Carry a complete automatic transfer switch, 25 kg at most, upright in a closed cabinet at 40 °C. A cable may add 578 N downward. 3,000 a year.

In mm: x from the hand shaft, y from mid-height, z from the cabinet plate.

- Cabinet: fitted M8 screws (−190/320,±150)
- Breakers 150×257, centres (±158,0), seat z 23: M6 (±136/±180,±109.5)
- Drive: M4 (−15/60,105), (−60/15,−99)
- Controller, 82 wide, centre x 325: 4 mm pins (300,30), (350,−30)
- Sockets: 21×21 (325,47); 27.4×21 (307,−43); 12×12 (47,−113); 9.3×9.3 (−68/248,−54); 9.3×6.3 (−6,−113)
- Neutral blocks: 4 mm (−61/−49/255/267,113)
- Interlock, y −24: 5 mm rods x ±92, M3 posts ±80, bolts 3×14 ±59.5, bent outward at radius 6
- Leads from above, z 11.5: x −201/−153/−105/−57/115/163/211/259
- M4 tie studs: y 69, 22 right of each lead; (50/165/280,36); (90/180/270,−91); (200/275,−16); (−35/30/125,−65)
- Earth screw M6×14 (22,−153), nut 5 high, washers 3.9

The breakers sit 23 mm off the cabinet plate, and wires and interlock need the space behind them. One 2 mm sheet of DC01 steel, folded to a hat section, gives both: flanges on the plate and 21 mm free behind the deck. It is punched on a turret, folded and powder coated.

The deck is 270 high. Its bends take 4 mm at each edge, which leaves 262 flat for breakers of 257. The width runs from x −240 to 370, past the breakers' edge at −233 and the controller's at 366.

The keyholes have slots of 10 and eyes of 20.5. They run sideways, so weight and cable pull bear on a slot's long edge and not toward the eye. Even on one screw, (25 × 9.81 + 578) / (8 × 2) = 51 MPa.

At the earth screw the flange is raised into a bridge, 5 mm clear behind. The screw's tip passes it by 14 − 3.9 − 5 − 2 = 3.1 mm; on a flat flange it would strike the cabinet plate.

The part in CadQuery (millimetres):

```python
"""Base."""

from math import atan2, cos, degrees, pi, radians, sin, tan
import cadquery as cq


def polar(radius, angle, origin=(0, 0)):
    return (origin[0] + radius * cos(radians(angle)), origin[1] + radius * sin(radians(angle)))


def heading(start, end):
    return degrees(atan2(end[1] - start[1], end[0] - start[0]))


SHEET = 2
BEND = 2  # inside radius
SIDES = (-1, 1)
BASE_LEFT, BASE_RIGHT, BASE_H = -240, 370, 330
BASE_CORNER = 10
DECK, DECK_H = 23, 270
MOUNT_X, MOUNT_W, MOUNT_H = -190, 510, 300
KEYHOLE_SLOT, KEYHOLE_EYE, KEYHOLE_RUN = 10, 20.5, 19.5
EARTH_AT = (22, -153)
BRIDGE_L, BRIDGE_W, BRIDGE_H = 30, 16, 5  # it ends short of the base's edge
EARTH_HOLE = 8  # for a weld nut DIN 929 on the bridge, which leaves the screw length for a lug 5 thick
LEAD_HOLE, LEAD_HOLE_Z, LEAD_HOLE_SHIFT = 8, 11.5, 5
BREAKER_SPACING = 316
POLE_PITCH = 48
POLES = (-POLE_PITCH, 0, POLE_PITCH)
BOLT_X = 22
BOLT_Y = 109.5
SHAFT_Y = 3
HOUSING_SCREWS = [(-15, 102), (60, 102)]
FEELER_X = 66
ROD_HOLE = 7
LOCK_X, LOCK_Y, LOCK_W, LOCK_T, LOCK_BEND = 59.5, -24, 14, 3, 6
LOCK_PLAY = 0.3
LOCK_LEAD_IN = 1
LOCK_SPRING_X = 80
ROD_X = BREAKER_SPACING / 2 - FEELER_X
NEUTRAL_AT = (109, 113)
NEUTRAL_FOOT = 12
NEUTRAL_HOLE = 4
TIE_REACH = 11
LEAD_TIES = (22, 80)  # behind the deck each sensing lead is tied so far to the right of its grommet, at that height
MAIN_TIES = [(x, 47) for x in (50, 165, 280)]  # the main supply's leads pass below the standby's
MOTOR_TIES = [(x, -80) for x in (270, 180, 90)]
SIGNAL_TIES = [(275, -5), (200, -5), (125, -54), (30, -54), (-35, -54)]
MOTOR_LANE = 47
OFF_LANE = -6
SIGNAL_SOCKETS, MOTOR_SOCKET, OFF_SOCKET = [(-68, -54), (248, -54)], (MOTOR_LANE, -113), (OFF_LANE, -113)  # each breaker and the drive plug into the deck
MOTOR_PLUG, SIGNAL_PLUG, OFF_PLUG = (9.6, 9.6, 9), (6.9, 6.9, 6), (6.9, 3.9, 6)  # noses of Mini-Fit Jr. 2 x 2, Micro-Fit 3.0 2 x 2 and 2 x 1
PLUG_SHROUD = 1.2
CONTROL_X = 325
DOCK_PILOTS, DOCK_PILOT = [(-25, 30), (25, -30)], 4  # pins through bracket and deck place it for welding
SOCKET_FLOAT = 0.5
PLUGS, PLUG_PITCH = {3: (0, 47), 4: (-18, -43)}, 6.35  # columns of three poles, and where they stand


def outline(points):
    """A polygon of (x, y) corners; a third number rounds that corner."""
    corner_points = [p[:2] for p in points]
    sketch = cq.Sketch().polygon([*corner_points, corner_points[0]])
    for x, y, radius in (p for p in points if len(p) == 3):
        sketch = sketch.vertices(cq.selectors.NearestToPointSelector((x, y, 0))).fillet(radius).reset()
    return sketch


def both_sides(points):
    """The corners of a right half, followed by their mirror images."""
    return points + [(-p[0], *p[1:]) for p in reversed(points) if p[0]]


def bent(points, thickness, radius):
    """The section of a bent sheet: one face runs along the points, the metal lies on their left."""
    ways = [heading(a, b) for a, b in zip(points, points[1:])]
    near, far = [points[0]], [polar(thickness, ways[0] + 90, points[0])]
    for corner, before, after in zip(points[1:], ways, ways[1:]):
        turn = (after - before + 180) % 360 - 180
        near.append((*corner, radius + thickness * (turn > 0)))
        far.append((*polar(thickness / cos(radians(turn / 2)), before + turn / 2 + 90, corner), radius + thickness * (turn < 0)))
    return outline([*near, points[-1], polar(thickness, ways[-1] + 90, points[-1]), *reversed(far)])


def corners(x, y):
    return [(x * sx, y * sy) for sx in SIDES for sy in SIDES]


BREAKER_X = [s * BREAKER_SPACING / 2 for s in SIDES]
BREAKER_BOLTS = [(x + dx, y) for x in BREAKER_X for dx, y in corners(BOLT_X, BOLT_Y)]
WALL_SCREWS = [(s * x, SHAFT_Y + s * y) for s in (1, -1) for x, y in HOUSING_SCREWS]
NEUTRALS = [(x + NEUTRAL_AT[0], NEUTRAL_AT[1]) for x in BREAKER_X]
LEAD_HOLES = [x + dx + LEAD_HOLE_SHIFT for x in BREAKER_X for dx in (*POLES, 2 * POLE_PITCH)]
LOCK_POSTS, RODS = ([(s * x, LOCK_Y) for s in SIDES] for x in (LOCK_SPRING_X, ROD_X))
DOCK_SOCKETS = {columns: (CONTROL_X + x, y) for columns, (x, y) in PLUGS.items()}
DECK_SOCKETS = {MOTOR_PLUG: [MOTOR_SOCKET], SIGNAL_PLUG: SIGNAL_SOCKETS, OFF_PLUG: [OFF_SOCKET]}
GROMMET_TIES = [(x + LEAD_TIES[0], LEAD_TIES[1]) for x in LEAD_HOLES]
DECK_TIES = GROMMET_TIES + MAIN_TIES + MOTOR_TIES + SIGNAL_TIES
TIE_STUDS = [(x, y - TIE_REACH) for x, y in DECK_TIES]
CLINCH = {3: (4.2, 6.3, 1.5), 4: (5.4, 7.9, 2), 5: (6.4, 8.7, 2), 6: (8.7, 11, 4)}  # shank, body, height


def plug_size(columns):
    return columns * PLUG_PITCH + 2, 3 * PLUG_PITCH + 2


def shroud_size(plug):
    return [size + 2 * PLUG_SHROUD for size in plug[:2]]


edge, step, (ex, ey) = BASE_H / 2, DECK_H / 2 - SHEET, EARTH_AT
hat = [(-edge, 0), (-step, 0), (-step, DECK - SHEET), (step, DECK - SHEET), (step, 0), (edge, 0)]
root = (BRIDGE_L - SHEET * tan(pi / 8)) / 2
bridge = bent(both_sides([(-root - SHEET, 0), (-root, 0), (BRIDGE_H - root, BRIDGE_H)]), SHEET, 0.5)
slots = [(MOUNT_X + x, s * MOUNT_H / 2) for x in (0, MOUNT_W) for s in SIDES]

base = (
    cq.Workplane("YZ", origin=(BASE_LEFT, 0, 0))
    .placeSketch(bent(hat, SHEET, BEND))
    .extrude(BASE_RIGHT - BASE_LEFT)
    .edges("|Z")
    .edges("<Y or >Y")
    .chamfer(BASE_CORNER)
)
base = (
    base.copyWorkplane(cq.Workplane("XY"))
    .pushPoints([(x + KEYHOLE_RUN / 2, y) for x, y in slots])
    .slot2D(KEYHOLE_RUN + KEYHOLE_SLOT, KEYHOLE_SLOT)
    .cutBlind(DECK)
    .pushPoints([(x + KEYHOLE_RUN, y) for x, y in slots])
    .circle(KEYHOLE_EYE / 2)
    .cutBlind(DECK)
    .pushPoints(BREAKER_BOLTS)
    .circle(CLINCH[6][0] / 2)
    .cutBlind(DECK)
    .pushPoints(WALL_SCREWS)
    .circle(CLINCH[4][0] / 2)
    .cutBlind(DECK)
    .pushPoints([(CONTROL_X + x, y) for x, y in DOCK_PILOTS])
    .circle(DOCK_PILOT / 2)
    .cutBlind(DECK)
    .pushPoints([(x - dx, y) for x, y in NEUTRALS for dx in (0, NEUTRAL_FOOT)])
    .circle(NEUTRAL_HOLE / 2)
    .cutBlind(DECK)
)
for columns, at in DOCK_SOCKETS.items():
    base = base.pushPoints([at]).rect(*(size + 2 * SOCKET_FLOAT for size in plug_size(columns))).cutBlind(DECK)
for plug, places in DECK_SOCKETS.items():
    base = base.pushPoints(places).rect(*(size + 2 * SOCKET_FLOAT for size in shroud_size(plug))).cutBlind(DECK)
base = (
    base.pushPoints(TIE_STUDS)  # the studs' heads lie flush under the breakers
    .circle(4 / 2)
    .cutBlind(DECK)
    # for the interlock
    .pushPoints(RODS)
    .circle(ROD_HOLE / 2)
    .cutBlind(DECK)
    .pushPoints(LOCK_POSTS)
    .circle(CLINCH[3][0] / 2)
    .cutBlind(DECK)
    .pushPoints([(s * (LOCK_X + LOCK_BEND / 2), LOCK_Y) for s in SIDES])
    .rect(LOCK_T + LOCK_BEND + 2 * LOCK_LEAD_IN, LOCK_W + 2 * LOCK_PLAY)
    .cutBlind(DECK)
    .pushPoints([EARTH_AT])
    .rect(BRIDGE_L, BRIDGE_W)
    .cutBlind(DECK)
)

# the earth screw's bridge
base = base.union(
    cq.Workplane("XZ", origin=(ex, ey + BRIDGE_W / 2, 0)).placeSketch(bridge).extrude(BRIDGE_W)
)
base = base.cut(cq.Workplane("XY").pushPoints([EARTH_AT]).circle(EARTH_HOLE / 2).extrude(DECK))
base = base.cut(
    cq.Workplane("XZ", origin=(0, DECK_H / 2, 0))
    .pushPoints([(x, LEAD_HOLE_Z) for x in LEAD_HOLES])
    .circle(LEAD_HOLE / 2)
    .extrude(SHEET)
)

result = base
```
